- A rib in a target drone's wing, 500 mm out from the centre plane. It shapes the skins and carries one end of the aileron servo's shelf.
- y is measured from the tail tip, heights from the chord plane.
- Skins: 1.9 thick, on a symmetric section 35 mm deep at its thickest, with its leading edge at y 1,127. Tape inside that edge reaches 26 mm back.
- Aileron spar: its front face is at y 676.
- Two spars cross the rib, 3 thick, with rear faces at y 815 and 967. They are slotted from above down to the chord plane.
- Shelf: on the chord plane, 4 thick, with a tab 24 wide centred at y 750. The servo's pushrod pulls with 220 N, shared with the next rib.
- Air load on the rib: about 280 N.
- 200 a year.

The loads are small and spread along more than 400 mm, so I cut the rib by water jet from 3 mm glass-cloth phenolic laminate. It is light, takes adhesive well and needs no tool. A laser would char the resin on the edges that are bonded to the skins. The jet leaves the slots' inner corners round, by about 0.5 mm, so they are filed square for the spars and the shelf.

The outline follows the skins' inner faces, less a thin bond line. It runs from the aileron spar at y 676 to y 1,099, where the tape begins.

For the crossing spars it has slots 3.2 mm wide from the chord plane down. They slide into the spars' own upper slots, so both pieces keep half their height and hold each other square before bonding.

The shelf's tab enters a slot of 24.2 × 4.2 mm. About 10 mm of web stays above and below it to take the servo's pull.

Three 20 mm holes and one of 14 mm lighten the rest. Each leaves at least 5 mm to the edge, and they keep clear of slots and shelf.

The part in CadQuery (millimetres):

```python
"""Wing servo rib, drawn flat: x runs forward from the tail tip, y up from the chord plane, and z toward the wing's tip from the rib's inboard face."""

import math
import cadquery as cq

GLUE, BUTT = 0.05, 0.08  # bond line of a face, and half that of a butt joint between formed pieces
FRAME_T = 10
WING_FRAME_Y = (960, 1400)
SKIN = 1.9
WING = (110, 1724, 481, 68), (687, 847, 603, 20)  # root and tip: place along the span, leading edge, trailing edge, thickness
NOSE_SET = 1.65  # the skin's inner face starts this far behind the leading edge
FOIL = 1.0585  # brings the section v - v^4 to half the thickness
RIB_T = 3
COVE_T = 9
RIB_X = 500
SPARS = [WING_FRAME_Y[0] + FRAME_T - RIB_T, 815]  # rear face
TAPE_REACH = 26  # how far the edge tape reaches in from the leading edge
HINGE_Y = 655
COVE = 12
EDGE_T = 1.2
PUSHROD = 95
SHELF_T = 4
SHELF_TAB = 24


def steps(a, b, count):
    return [a + (b - a) * k / count for k in range(count + 1)]


def section(s):
    """Leading edge, trailing edge and thickness at s along the span."""
    root, tip = WING
    share = (s - root[0]) / (tip[0] - root[0])
    return [a + (b - a) * share for a, b in zip(root[1:], tip[1:])]


def half(s, y):
    """Height of the skin's inner face above the chord plane."""
    lead, trail, thick = section(s)
    lead -= NOSE_SET
    v = math.sqrt(max(lead - y, 0) / (lead - trail))
    return FOIL * thick * (v - v**4) + EDGE_T / 2 * v**2 - SKIN


def room(ss, y):
    """Half the height that a web between those faces may have."""
    return min(half(s, y) for s in ss) - BUTT


SHELF_Y = HINGE_Y + PUSHROD
lead = section(RIB_X + RIB_T)[0] - NOSE_SET
rear = HINGE_Y + COVE + COVE_T + GLUE
front = math.floor(lead - TAPE_REACH)

# The outline: (place, half height) along it, the same above and below
ys = [lead - v**2 for v in steps(math.sqrt(lead - rear), math.sqrt(lead - front), 14)]
top = [(y, room((RIB_X, RIB_X + RIB_T), y)) for y in ys]
bottom = [(y, -h) for y, h in reversed(top)]
part = (
    cq.Workplane("XY")
    .moveTo(*top[0])
    .spline(top[1:], includeCurrent=True)
    .lineTo(*bottom[0])
    .spline(bottom[1:], includeCurrent=True)
    .close()
    .extrude(RIB_T)
)

# Laps for the spars that cross the rib, open below
part = part.pushPoints([(y + RIB_T / 2, -25) for y in SPARS]).rect(RIB_T + 0.2, 50).cutBlind(RIB_T)

# Lightening holes, clear of the shelf and the spars
taken = [(SHELF_Y, SHELF_T / 4 + 14)] + [(y, 12) for y in SPARS]
for y in range(round(rear) + 30, front - 20, 46):
    r = min(math.floor(room([RIB_X + RIB_T], y) - 5), 17)
    if r >= 5 and all(abs(y - at) > r + keep for at, keep in taken):
        part = part.moveTo(y, 0).circle(r).cutBlind(RIB_T)

# Slot for the servo shelf's tab
result = part.moveTo(SHELF_Y, 0).rect(SHELF_TAB + 0.2, SHELF_T + 0.2).cutBlind(RIB_T)
```
